Link between a robot hand's palm and its wrist. Datum: centre of the gimbal's eye; x across, y back, z up.

- The eye, 8.4 mm in radius about y, is 14.9 mm wide with its thrust washers.
- Its pin has 7.94 mm journals from 7.3 to 11.7 mm front and rear. They run in bushes 10 mm outside and 4 mm long. The pin enters from the front with a 10.5 mm head; its sleeve and screw go in from behind.
- A 9.03 mm crossbar, parallel to x, is pressed in at y = 27, z = −18.5. Two rods load it with up to 360 N each.
- The palm's 4 mm floor lies at z = 11.5, with M2.5 threads at x = ±20.5, y = 1 and 2 mm dowel holes at (−13, 8) and (13, −7).

A 49 N load acts 187 mm above the datum. 40 a year.

Pivot, crossbar and palm must stay true to each other, so all three seats are in one piece milled from 6061.

A plate of 51 × 25 × 6.5 mm lies under the palm. Two lugs, 15 mm apart, straddle the eye and leave 0.1 mm of float. A pocket in the underside clears the eye by 0.6 mm.

The rear lug runs on down and back as the lever for the crossbar. Its back edge rises straight to the plate's top, so solid metal bridges the bush's seat. An 8.4 mm hole through the lever admits sleeve and screw, but not the bush; the rear bush therefore enters between the lugs and is pressed home by a tool through the front lug. Both seats are bored in one pass.

At the palm the load makes 49 × 0.176 = 8.6 N·m. Prying over the plate's edge, 11.5 mm away, it pulls each M2.5 screw with about 375 N, or 110 MPa.

The part in CadQuery (millimetres):

```python
"""Palm plate."""

import math
import cadquery as cq

YAW_R = 8.4
PLATE_HALF, PLATE_DEPTH, PLATE_Z, LUG_IN = 25.5, 12.5, (5, 11.5), 7.5
PLATE_SCREWS, PLATE_DOWELS = ((-20.5, 1), (20.5, 1)), ((-13, 8), (13, -7))
YAW_HEAD_D = 10.5
YAW_BUSH = (8, 10, 4)
BAR_Y = 27
BAR_Z = -18.5
BAR_D = 9
BAR_BOSS_R = 6.5
LEVER_NAPE = 15                                  # the back of the crossbar's lever runs straight up to here, and so bridges the rear bush's seat
PIN_D = 2
CLEAR = {1.6: 1.8, 2: 2.2, 2.5: 2.7, 3: 3.4, 4: 4.5, 6: 6.6}
CAP_HEAD = {1.6: (3, 1.5), 2: (3.8, 1.5), 2.5: (4.5, 2), 3: (5.5, 2.5), 4: (7, 3), 6: (10, 5)}   # ISO 4762: head, key


def polar(r, angle):
    return r * math.cos(math.radians(angle)), r * math.sin(math.radians(angle))


def step(at, along, distance):
    return tuple(a + distance * b for a, b in zip(at, along))


YAW_BUSH_END = LUG_IN + YAW_BUSH[2]
PLATE_CBORE, PLATE_EDGE_R = 4.2, 2

under, top = PLATE_Z
plate = (
    cq.Workplane("XY", origin=(0, 0, under))
    .rect(2 * PLATE_HALF, 2 * PLATE_DEPTH)
    .extrude(top - under)
    .edges("|Z")
    .fillet(3.5)
)

# eased lower edges
easing = (
    cq.Workplane("XZ")
    .center(0, (under + 2 * top) / 2)
    .rect(2 * PLATE_HALF, 2 * top - under)
    .extrude(PLATE_DEPTH, both=True)
    .edges("|Y")
    .fillet(PLATE_EDGE_R)
)
plate = plate.intersect(easing)

# front lug
front_lug = (
    cq.Workplane("XZ", origin=(0, -LUG_IN, 0))
    .moveTo(-YAW_R, under)
    .lineTo(-YAW_R, 0)
    .threePointArc((0, -YAW_R), (YAW_R, 0))
    .lineTo(YAW_R, under)
    .close()
    .extrude(PLATE_DEPTH - LUG_IN)
)

# the rear lug runs on as the lever for the crossbar
nape = (LEVER_NAPE, top)
boss = cq.Workplane("YZ").center(BAR_Y, BAR_Z).circle(BAR_BOSS_R).extrude(YAW_R, both=True)
crossbar = cq.Workplane("YZ").center(BAR_Y, BAR_Z).circle(BAR_D / 2).extrude(YAW_R, both=True)
lever = (
    cq.Workplane("YZ")
    .polyline([(LUG_IN, top), (LUG_IN, -YAW_R), *[step((BAR_Y, BAR_Z), polar(1, a), BAR_BOSS_R) for a in (235, 33)], nape])
    .close()
    .extrude(YAW_R, both=True)
    .edges("|X").edges(">Z").edges(">Y")
    .fillet(3)
    .union(boss)
    .cut(crossbar)
    .faces(">X")
    .edges(cq.selectors.RadiusNthSelector(1))
    .chamfer(0.3)
)
plate = plate.union(front_lug).union(lever)

# room for the yaw barrel
room = (
    cq.Workplane("XY", origin=(0, 0, under))
    .rect(2 * YAW_R + 4, 2 * LUG_IN)
    .extrude(YAW_R + 0.6 - under)
    .edges("|Z")
    .fillet(3.1)
)
plate = plate.cut(room)

# yaw screw's head, bushes and rear access
plate = (
    plate
    .cut(cq.Workplane("XZ", origin=(0, -PLATE_DEPTH, 0)).circle((YAW_HEAD_D + 0.2) / 2).extrude(YAW_BUSH_END - PLATE_DEPTH))
    .cut(cq.Workplane("XZ").circle(YAW_BUSH[1] / 2).extrude(YAW_BUSH_END, both=True))
    .cut(cq.Workplane("XZ", origin=(0, BAR_Y, 0)).circle((YAW_BUSH[0] + 0.4) / 2).extrude(BAR_Y - YAW_BUSH_END + 0.5))
)

# plate screws, counterbored from below
screws = cq.Workplane("XY", origin=(0, 0, under)).pushPoints(PLATE_SCREWS)
plate = (
    plate
    .cut(screws.circle((CAP_HEAD[2.5][0] + 0.3) / 2).extrude(PLATE_CBORE))
    .cut(screws.circle(CLEAR[2.5] / 2).extrude(top - under))
)

# dowels
plate = plate.cut(cq.Workplane("XY", origin=(0, 0, top)).pushPoints(PLATE_DOWELS).circle(PIN_D / 2).extrude(-3.5))

result = plate
```
